- Fixed rear part of a robot's top; the removable bay cover starts from it. Datum: x from the centre plane, y forward from mid-length.
- Lies on a cross bar at y -295 with M6 threads at x ±105 and ±147, y -277 and -313, and at (0, -309). Two mast-hinge pedestals stand on top and share the first eight. The tub's side lips, flush with the bar, carry the deck ahead of y -255 and reach out to x ±206.
- A 36 mm actuator tube passes through in the centre plane, leaning rearward at 44 to 49 degrees to the deck. Its axis crosses the deck between y -109 and -80.
- The cover must lift off with the actuator in place. It screws to M4 stand-offs at x ±42, y -243 and -56.
- Posts rise outside x ±189, behind y -310. The rear cover's seam is at y -328.
- Equipment ahead of y -235 is reached from above.
- Rain. A coaming 9 mm high is bonded on round the tube's opening, and a hood sealed onto the tube lies over it with the mast up or folded. Fifty a year.

The actuator stays in place when the bay is opened, so its slot cannot be in the cover. I give the deck a tongue, 100 mm wide, that runs forward to y -24 and holds the slot. The cover then only needs an open notch, and the equipment on both sides stays within reach.

The slot is 40 mm wide, 2 mm clear of the tube on each side. The leaning tube is about 52 mm long where it cuts the deck, and its axis wanders by 29 mm, which makes 81 mm. The coaming carries the slot's walls 9 mm higher, where the tube lies further back: it reaches y -146 there, and y -55 at the deck's underside. So the slot runs from y -151 to -51. Coaming and hood keep the rain out of it, and the deck is bedded in sealant.

It is a flat blank of 3 mm 5052, laser-cut and powder-coated, with no bends. The hinge bolts clamp through it into the bar, so it is only squeezed there. Both faces must be masked from the powder there, on top under the pedestals' 60 mm square feet and below along the bar: the coat creeps under load, and an M6 bolt with 11 mm of grip stretches by only some 0.02 mm, so the hinge could work loose. Stand-offs press into 7.1 mm holes. The plate is 410 mm wide and narrows to 360 mm behind y -305, which clears the posts by 5 mm.

The model, in CadQuery:

```python
"""Rear deck. Bedded in sealant."""

import cadquery as cq

SIDES = (1, -1)  # right, left
CLEAR = {3: 3.4, 4: 4.5, 5: 5.5, 6: 6.6, 8: 9}  # ISO 273 medium
SHEET = 3
TUB_X = 183
TUB_LIP_X = 206
WALL_X = TUB_X - SHEET
BAR_Y = 295
DECK_EDGE_Y = -235
DECK_SCREW_Y = 309
TONGUE_X, TONGUE_Y, LAP = 50, -24, 16
DECK_SLOT = (40, -151, -51)
LID_X = TUB_LIP_X - 1
STANDOFF_D = 7.1
SEAM = 0.4
HORN_Y = -289
REAR_SEAM_Y = 328
HINGE_Y = -BAR_Y
PEDESTAL_X = 126
PEDESTAL_SCREWS = (42, 36)


def grid(size, about=(0, 0)):
    return [(about[0] + i * size[0] / 2, about[1] + j * size[1] / 2) for i in SIDES for j in SIDES]


def both_sides(half):
    return half + [(-u, v) for u, v in reversed(half)]


TONGUE_SCREWS = [(s * (TONGUE_X - LAP / 2), y) for s in SIDES for y in (DECK_EDGE_Y - LAP / 2, TONGUE_Y - 2 * LAP)]


def deck_edge(inset):
    """The rear deck's front edge and tongue, from right to left."""
    return both_sides([(LID_X, DECK_EDGE_Y - inset), (TONGUE_X - inset, DECK_EDGE_Y - inset), (TONGUE_X - inset, TONGUE_Y - inset)])


rear = both_sides([(-LID_X, HORN_Y - 16), (-WALL_X, HORN_Y - 16), (-WALL_X, SEAM - REAR_SEAM_Y)])
slot_width, slot_y0, slot_y1 = DECK_SLOT

deck = (
    cq.Workplane("XY")
    .polyline(rear + deck_edge(0))
    .close()
    .extrude(SHEET)
    .faces(">Z")
    .workplane(origin=(0, 0, 0))
    .pushPoints([p for s in SIDES for p in grid(PEDESTAL_SCREWS, (s * PEDESTAL_X, HINGE_Y))] + [(0, -DECK_SCREW_Y)])
    .hole(CLEAR[6])
    .faces(">Z")
    .workplane(origin=(0, 0, 0))
    .pushPoints(TONGUE_SCREWS)
    .hole(STANDOFF_D)
    # the actuator swings in this slot of the tongue
    .faces(">Z")
    .workplane(origin=(0, 0, 0))
    .center(0, (slot_y0 + slot_y1) / 2)
    .slot2D(slot_y1 - slot_y0, slot_width, 90)
    .cutThruAll()
)

result = deck
```
